This part melts the filament in a printer's hot end: it brings heat from a cartridge to the nozzle and holds the temperature sensor. It works at up to 360 °C.

Heights are above the nozzle's tip, on the nozzle's axis.

- Nozzle: M6 thread from 5 to 12.5 mm, with a hexagon below it.
- Feed tube from above: M6 thread from 12.5 to 18.5 mm. The two must press against each other at 12.5 mm, or plastic leaks.
- Heater cartridge: 6 x 20 mm, 40 W. Sensor: 3 x 15 mm. Both must be replaceable.
- A cooled heat sink begins at 21.5 mm and must not be touched.
- An air duct's mouth is 16 mm to one side of the axis.

Two per machine, 800 a year.

360 °C rules out aluminium, which would soften. Copper keeps its shape and spreads the heat well; nickel plating protects it from scaling. It is milled, and the bores for cartridge and sensor are reamed for close contact.

The block is 16 x 23 x 13 mm, from 5.5 to 18.5 mm above the tip. Its underside stays 0.5 mm clear of the nozzle's hexagon, so the nozzle tightens against the feed tube and not against the block. A 3 mm gap remains to the heat sink, and 8 mm to the duct's mouth.

One M6 thread runs through. The cartridge lies 8.5 mm behind it, with 2.5 mm of copper between, and the sensor 5.6 mm in front. Set screws from below, M3 and M2.5, hold them.

At about 35 g, the block takes 4.5 kJ to reach 360 °C: nearly two minutes at 40 W, before losses.

The part in FreeCAD (millimetres):

```python
"""Heater block."""

import FreeCAD as App
import Part
from FreeCAD import Vector

X = Vector(1, 0, 0)
Z = Vector(0, 0, 1)
HOT_LOW = 5.5
HOT_TOP = 18.5
HEATER_Y = 8.5
SENSOR_Y = -5.6
HEATER_Z = (HOT_LOW + HOT_TOP) / 2


def drill(d, depth, out, spot):
    """Hole from the face that looks along out."""
    return Part.makeCylinder(d / 2, depth, Vector(*spot) - out * depth, out)


block = Part.makeBox(16, 23, HOT_TOP - HOT_LOW, Vector(-8, -9, HOT_LOW))
holes = [
    drill(6, HOT_TOP - HOT_LOW, Z, (0, 0, HOT_TOP)),  # nozzle and heat break seal against each other in it
    drill(6, 16, X, (8, HEATER_Y, HEATER_Z)),  # 6 x 20 cartridge
    drill(3, 16, X, (8, SENSOR_Y, HEATER_Z)),  # 3 x 15 sensor
    drill(3, HEATER_Z - HOT_LOW, -Z, (0, HEATER_Y, HOT_LOW)),
    drill(2.5, HEATER_Z - HOT_LOW, -Z, (4.5, SENSOR_Y, HOT_LOW)),
]
for hole in holes:
    block = block.cut(hole)

result = block.removeSplitter()
Part.show(result)
```
